Four insulated power wires, each 2.4 mm across, come out of a motor's side in a flat row at 3.4 mm pitch. A flexible piece has to seal them and keep them off the housing's edges.

- It is shut between two plastic halves that meet on the wires' centre plane. Together they form a window 14.6 wide and 4.2 high, from 36.8 to 44.4 mm from the motor's axis.
- A groove crosses the window from 41.3 to 43.1 mm, 26 wide. It is 3.2 deep on the rear side of the wires' plane and 11.7 on the front side.
- The piece must not pull out through the window.
- It may reach 65 mm from the axis.
- The wires are threaded through before their ends are soldered.
- Splashes and machine oil; about 100 °C.
- Yearly need: 20,000.

Sealing here is all squeeze, so the piece is soft: nitrile, for the oil, transfer-moulded with four core pins for the wires.

The holes are 2.1 mm, so the rubber grips each 2.4 mm wire. The neck is 15.2 x 5 in a window of 14.6 x 4.2; closing the halves presses it onto the wires as well as against the plastic. Between holes there is 1.3 mm of rubber, and about 1.45 outside them.

A flange 22 wide, 7.4 high and 1.7 thick lies in the groove and can't follow the neck through the window. It is centred 0.8 mm toward the front, because the rear half's groove is only 3.2 deep; it then reaches 2.9 on that side. Outside, the neck runs on to a head 20 x 10 and 8.8 long, which ends 58 mm from the axis and supports the wires where they begin to bend.

The model, in CadQuery:

```python
"""Lead bush."""

import cadquery as cq

BODY_SECTION = (40, 25, 27.6, 40, 38.8, 22, 30)
WIRE_PITCH = 3.4
HOLDER_SPLIT_Z = 97.5
HOLDER_OUT = 44.4
BUSH_HEAD_Z, BUSH_OUT, BUSH_HEAD = 96.7, 58, (8.8, 20, 10)
WIRE_Z = HOLDER_SPLIT_Z
BUSH_NECK = (15.2, 5)
BUSH_HOLE = 2.1
CORE_SEAT = 73
SIDE = BODY_SECTION[0]
HOLDER_IN = CORE_SEAT / 2 + 0.3
BUSH_FLANGE = (1.7, 22, 7.4)
BUSH_FLANGE_X = -(SIDE + HOLDER_OUT) / 2
WIRE_Y = [k * WIRE_PITCH for k in (1.5, 0.5, -0.5, -1.5)]  # V, W, U, earth

along, ahead = (False, True, True), BUSH_HEAD_Z - WIRE_Z
head = (
    cq.Workplane("XY", origin=(-BUSH_OUT, 0, ahead))
    .box(*BUSH_HEAD, centered=along)
    .edges()
    .fillet(0.6)
)
neck = cq.Workplane("XY", origin=(-BUSH_OUT, 0, 0)).box(
    BUSH_OUT - HOLDER_IN, *BUSH_NECK, centered=along
)
flange = cq.Workplane("XY", origin=(BUSH_FLANGE_X, 0, ahead)).box(*BUSH_FLANGE)
holes = (
    cq.Workplane("YZ")
    .pushPoints([(y, 0) for y in WIRE_Y])
    .circle(BUSH_HOLE / 2)
    .extrude(-BUSH_OUT)
)

result = head.union(neck).union(flange).cut(holes)
```
